A forging manipulator pulls itself along the floor by a pinion on each side, and this is one length of the toothed track that the pinion runs on. The pinion has 24 teeth of module 30, 20° pressure angle, 100 mm face width and 0.5 mm taken off its tooth thickness; its axis lies 490 mm above the steel sole plate on which the track stands. Seven lengths in a row must give at least 16 m without a break in the pitch. Each pinion pushes with 62 kN, and with 78 kN at the relief setting, in both directions. Scale and dust fall on the teeth. Total backlash should be about 1 mm. The shop's hobs end at module 6. We need 84 lengths a year.

The pinion's pitch radius is 360 mm, so the pitch line lies 130 mm above the foot. Twenty-five teeth make a length of 2,356 mm. Both ends are cut in the middle of a gap, so the next length carries the pitch on.

S355 plate of 80 mm is strong enough at the root of the teeth, but too soft on their flanks. With 78 kN at the tip of one tooth, bending near the root is 78 kN × 56 mm / 58 cm³ = 75 MPa. It also welds directly to the sole plate.

The pinion's flank has a radius of 360 mm × sin 20° = 123 mm at the pitch line. Over 80 mm of width it presses the rack's flanks with 490 MPa at 62 kN and 550 MPa at 78 kN, and S355 lasts only to about 350 MPa. Teeth of S355 would pit and wear, and the backlash would grow. So the rack is made of quenched and tempered S690QL plate, also 80 mm thick: at about 250 HB it stands some 650 MPa, and it still welds to the sole plate, with preheat.

Module 30 is beyond our hobs. The outline is flame-cut with stock on the teeth, and the straight 20° flanks are milled. Root corners of 11 mm radius ease the stress and suit a sturdy cutter. The teeth are 0.5 mm thin, which with the pinion's 0.5 mm gives the 1 mm backlash. Seven 9.5 mm holes, 40 mm above the foot, hold the long plate on the mill.

The model, in CadQuery:

```python
"""Rack. The pitch line lies on y = 0 and the sole plate's top on y = -130; x runs along the teeth from one end.
RACK_LINE is the pitch line's height over the rail head, and RAIL_H the rail head's height over the sole plate."""

import math
import cadquery as cq

CLAMP_HOLE = 9.5  # for the screws that hold a piece on the mill
RAIL_H = 170
RACK_M = 30
RACK_TEETH = 25
RACK_T = 80  # plate S690QL, since S355 is too soft for the flanks; preheat it for welding
RACK_LINE = -40
RACK_BACKLASH, RACK_ROOT_R = 1, 11

RACK_CLAMPS = [((k + 0.5) * math.pi * RACK_M, -3 * RACK_M) for k in range(0, RACK_TEETH, 4)]  # hold it on the mill

pitch, flank = math.pi * RACK_M, math.radians(20)
half, root, foot = (pitch - RACK_BACKLASH) / 4, -1.25 * RACK_M, -RAIL_H - RACK_LINE
tip, low = half - RACK_M * math.tan(flank), root + RACK_ROOT_R
hollow = half - low * math.tan(flank) + RACK_ROOT_R / math.cos(flank)

# where the root's arc runs into the flank
flank_x, flank_y = hollow - RACK_ROOT_R * math.cos(flank), low - RACK_ROOT_R * math.sin(flank)

profile = (
    cq.Workplane("XY")
    .workplane(offset=-RACK_T / 2)
    .moveTo(0, root)
    .lineTo(0, foot)
    .lineTo(RACK_TEETH * pitch, foot)
    .lineTo(RACK_TEETH * pitch, root)
)
for k in reversed(range(RACK_TEETH)):
    x = (k + 0.5) * pitch
    profile = (
        profile.lineTo(x + hollow, root)
        .tangentArcPoint((x + flank_x, flank_y), relative=False)
        .lineTo(x + tip, RACK_M)
        .lineTo(x - tip, RACK_M)
        .lineTo(x - flank_x, flank_y)
        .tangentArcPoint((x - hollow, root), relative=False)
    )

result = (
    profile.close()
    .extrude(RACK_T)
    .faces(">Z")
    .workplane(origin=(0, 0, 0))
    .pushPoints(RACK_CLAMPS)
    .hole(CLAMP_HOLE)
)
```
